The face of a guide robot is an evenly glowing oval with two eyes, lit from behind by an LED panel. Heights are from the floor, sideways distances from the head's middle. The head's shell is 3 mm thick and curved both ways; its oval opening is 196 mm wide and runs from 1,236 to 1,341 mm. The shell ends at 1,230, and another part moves close behind that edge. Two clear lenses of 23.8 mm, with small displays on their backs, sit 38 mm either side of the middle at 1,293, square to the skin, and are held by this part. No fixing may show from outside. It is touched and wiped, but carries no load beyond that. Yearly need: 100.

The light has to spread evenly and the panel behind must not show, which asks for an opal sheet. Acrylic of 2 mm is vacuum formed to the inner curve of the shell, then routed to its outline.

The window lies behind the shell's wall and is bonded there, so the opening's clean edge frames the face and no fixing shows. It is 212 mm wide and reaches 1,349 mm, which gives an 8 mm lap at the sides and on top. Below, the lap is only 2.5 mm: the shell has just 6 mm left under the opening, and an 8 mm lap would stick out beneath it.

Two 24 mm holes, drilled square to the skin, leave 0.1 mm round each lens for the adhesive. The lenses are let into the sheet, so the opal does not veil the displays.

The part in FreeCAD (millimetres):

```python
"""Face window."""

import math
import FreeCAD as App
import Part
from FreeCAD import Vector

FRONT, SIDES = -1, (1, -1)  # the robot faces -y; its left side is +x
GLUE = 0.1
HEAD = (
    (1202, 22, 20, 20, 2.0, 2.0, 0),
    (1204, 50, 44, 44, 2.0, 2.0, 0),
    (1207, 78, 66, 66, 2.1, 2.1, 0),
    (1214, 104, 89, 89, 2.2, 2.2, 0),
    (1229, 127, 118, 118, 2.3, 2.3, 0),
    (1254, 143, 140, 139, 2.4, 2.35, 0),
    (1286, 147, 147, 145, 2.4, 2.3, 0),
    (1320, 143, 142, 139, 2.35, 2.25, 0),
    (1348, 129, 127, 128, 2.25, 2.15, 0),
    (1368, 113, 109, 115, 2.05, 2.05, 0),
    (1386, 109, 103, 111, 2.0, 2.0, 0),
    (1408, 108, 102, 110, 2.0, 2.0, 0),
    (1440, 108, 102, 110, 2.0, 2.0, 0),
)
DRAFT = 1.6  # each half leans in from the parting
HEAD_WALL = 3
FACE_FULL = 2.4
EYE_AT = (38, 1293)
EYE_D = 24
FACE_PANE, FACE_T = (212, 1233.5, 1349), 2  # the window laps behind the head's wall


def curve(xs, ys):
    """The natural cubic spline through the values ys at xs."""
    steps = [b - a for a, b in zip(xs, xs[1:])]
    rates = [(b - a) / h for a, b, h in zip(ys, ys[1:], steps)]
    lean, bend = [0], [0]
    for i in range(1, len(steps)):
        pivot = 2 * (steps[i - 1] + steps[i]) - steps[i - 1] * lean[-1]
        bend.append((6 * (rates[i] - rates[i - 1]) - steps[i - 1] * bend[-1]) / pivot)
        lean.append(steps[i] / pivot)
    bend.append(0)
    for i in range(len(steps) - 1, 0, -1):
        bend[i] -= lean[i] * bend[i + 1]

    def value(x):
        i = min(max(sum(a <= x for a in xs) - 1, 0), len(steps) - 1)
        h, t = steps[i], x - xs[i]
        return ys[i] + t * (rates[i] - h * (2 * bend[i] + bend[i + 1]) / 6) + t * t * bend[i] / 2 + t**3 * (bend[i + 1] - bend[i]) / (6 * h)

    return value


def root(rising, low, high):
    """Where a rising function passes through zero."""
    for _ in range(32):
        middle = (low + high) / 2
        low, high = (middle, high) if rising(middle) < 0 else (low, middle)
    return low


def sin(degrees):
    return math.sin(math.radians(degrees))


def cos(degrees):
    return math.cos(math.radians(degrees))


def tan(degrees):
    return math.tan(math.radians(degrees))


def columns(rows):
    """Each column of the rows as a smooth function of the way up the outline, from 0 to 1."""
    run = [0]
    for a, b in zip(rows, rows[1:]):
        run.append(run[-1] + math.dist(a[:2], b[:2]))
    return [curve([s / run[-1] for s in run], column) for column in zip(*rows)]


def way_up(rows, z):
    height = columns(rows)[0]
    return root(lambda s: height(s) - z, 0, 1)


def surface(rows, side):
    """The skin of these rows, with the draft of its front or its rear half, or with none (0)."""
    smooth = columns(rows)

    def point(s, turn):
        z, half, front, back, full_front, full_back, parting = (column(s) for column in smooth)
        depth, full = (front, full_front) if cos(turn) > 0 else (back, full_back)
        radius = (abs(sin(turn) / half) ** full + abs(cos(turn) / depth) ** full) ** (-1 / full)
        x, y = radius * sin(turn), -radius * cos(turn)
        return Vector(x * (1 - side * y * tan(DRAFT) / half), y + parting, z)

    return point


def outward(point, s, turn):
    return (point(s, turn + 0.2) - point(s, turn - 0.2)).cross(point(s + 0.001, turn) - point(s - 0.001, turn)).normalize()


def lofted(point, inset, count, around):
    """The solid inside a surface, or inside one that lies inset behind it."""
    rings = []
    for i in range(count):
        s = i / (count - 1)
        ring = [point(s, turn) - outward(point, s, turn) * inset for turn in (97.5 + 360 * k / around for k in range(around))]
        if i in (0, count - 1):
            level = sum(p.z for p in ring) / around
            ring = [Vector(p.x, p.y, level) for p in ring]
        spline = Part.BSplineCurve()
        spline.interpolate(Points=ring, PeriodicFlag=True, Parameters=[float(k) for k in range(around + 1)])
        rings.append(Part.Wire([spline.toShape()]))
    return Part.makeLoft(rings, True, False, False, 8)


def skin(rows, side, inset=0):
    return lofted(surface(rows, side), inset, 30, 36)


def face_spot(rows, x, z):
    """A point on the front of the skin, and the way out of it."""
    point, s = surface(rows, FRONT), way_up(rows, z)
    turn = root(lambda t: point(s, t).x - x, -89, 89)
    return point(s, turn), outward(point, s, turn)


def patch(rows, side, outline, outer, inner):
    """What lies inside an outline, seen from the front or the back, between two insets of a skin."""
    piece = outline.extrude(Vector(0, side * 300, 0))
    return piece.common(skin(rows, side, outer)).cut(skin(rows, side, inner))


def face_outline(width, low, high):
    radius = lambda a: (abs(2 * cos(a) / width) ** FACE_FULL + abs(2 * sin(a) / (high - low)) ** FACE_FULL) ** (-1 / FACE_FULL)
    oval = Part.BSplineCurve()
    oval.interpolate(
        Points=[Vector(radius(a) * cos(a), 0, (low + high) / 2 + radius(a) * sin(a)) for a in range(0, 360, 10)],
        PeriodicFlag=True,
    )
    return Part.Face(Part.Wire([oval.toShape()]))


def make_face_window():
    pane = patch(HEAD, FRONT, face_outline(*FACE_PANE), HEAD_WALL + GLUE, HEAD_WALL + GLUE + FACE_T)
    for side in SIDES:
        at, way = face_spot(HEAD, side * EYE_AT[0], EYE_AT[1])
        pane = pane.cut(Part.makeCylinder(EYE_D / 2, 8, at - way * (HEAD_WALL + GLUE + 6), way))
    return pane


result = make_face_window()
Part.show(result)
```
